- Keeps water and dust out of a gear case, between a resin cover and a machined aluminium face
- Groove in the cover: 2.2 mm wide, 2.4 mm deep
- Its middle runs 0.8 mm inside this outline (mm, corners rounded to 8): (0, 32), (±15, 31.5), (±29, 15.5), (±29, -68.5), (±17.5, -78.8), (0, -79.3)
- Cover and face touch directly, held by six fasteners round the rim
- The cover is turned over for assembly, so the seal must stay in by itself
- -30 to 120 °C, oil mist inside, splash outside
- 200,000 a year

With only six fasteners, the seal must close under a light load, so I make it tall and narrow: 1.3 mm wide and 3 mm high. It stands 0.6 mm out of the groove and is squeezed by 20%. Its section fills 3.9 of 5.3 mm², about 74%, which leaves room for the rubber to bulge and to expand when hot.

A strip that narrow would fall out of a 2.2 mm groove. Twenty round pips, 2.4 mm across, grip the groove's sides, one about every 15 mm. They are 2 mm high and stand on the groove's floor, so the sealing edge above them stays even. With the pips the groove is still under 80% full.

Silicone keeps its spring over the whole temperature range. The ring is pressed in a shut mould that parts at its back, so the flash stays off the sealing edge.

The model, in FreeCAD:

```python
"""Cover seal, drawn unsqueezed and edge down: its back, on the groove's floor, is at z = 0, and its sealing edge at z = -3."""

import math

import FreeCAD as App
import Part
from FreeCAD import Vector

CASE = [(0, 32), (15, 31.5), (29, 15.5), (29, -68.5), (17.5, -78.8), (0, -79.3)]  # half of the gear case's outline, drawn in the model's x and y
GROOVE = -0.8
GROOVE_W = 2.2
SEAL_W = 1.3
SEAL_H = 3
PIPS, PIP_D, PIP_H = 20, GROOVE_W + 0.2, 2  # hold the seal in its groove
RADIUS = 8


def case_corners(grow=0, half=CASE):
    """Sharp corners of the case outline, clockwise from the top, moved out by grow."""
    points = [Vector(y, z, 0) for y, z in half + [(-y, z) for y, z in half[-2:0:-1]]]
    normals = [
        Vector(0, 0, 1).cross(q - p).normalize()
        for p, q in zip(points, points[1:] + points[:1])
    ]
    corners = []
    for i, p in enumerate(points):
        m, n = normals[i - 1], normals[i]
        corners.append(p + (m + n) * (grow / (1 + m.dot(n))))
    return corners


def rounded_path(corners, radius):
    """Edges from the first corner to the last, with the corners between them rounded."""
    edges = []
    start = corners[0]
    for a, p, b in zip(corners, corners[1:], corners[2:]):
        u = (a - p).normalize()
        v = (b - p).normalize()
        angle = u.getAngle(v) / 2
        setback = radius / math.tan(angle)
        first, last = p + u * setback, p + v * setback
        mid = p + (u + v).normalize() * (radius / math.sin(angle) - radius)
        edges.append(Part.LineSegment(start, first).toShape())
        edges.append(Part.Arc(first, mid, last).toShape())
        start = last
    edges.append(Part.LineSegment(start, corners[-1]).toShape())
    return edges


def case_block(grow=0, radius=RADIUS):
    corners = case_corners(grow)
    bottom = len(CASE) - 1
    # the corners on the centre line stay sharp
    right = rounded_path(corners[: bottom + 1], radius + grow)
    left = rounded_path(corners[bottom:] + corners[:1], radius + grow)
    return Part.Face(Part.Wire(right + left)).extrude(Vector(0, 0, -SEAL_H))


seal = case_block(GROOVE + SEAL_W / 2).cut(case_block(GROOVE - SEAL_W / 2))

# the pips are evenly spaced along the middle of the groove, alike on both halves
middle = Part.Wire(rounded_path(case_corners(GROOVE)[: len(CASE)], RADIUS + GROOVE))
spots = middle.discretize(Number=PIPS + 1)[1::2]
pips = [
    Part.makeCylinder(PIP_D / 2, PIP_H, Vector(side * p.x, p.y, -PIP_H))
    for side in (1, -1)
    for p in spots
]

result = seal.multiFuse(pips).removeSplitter()
Part.show(result)
```
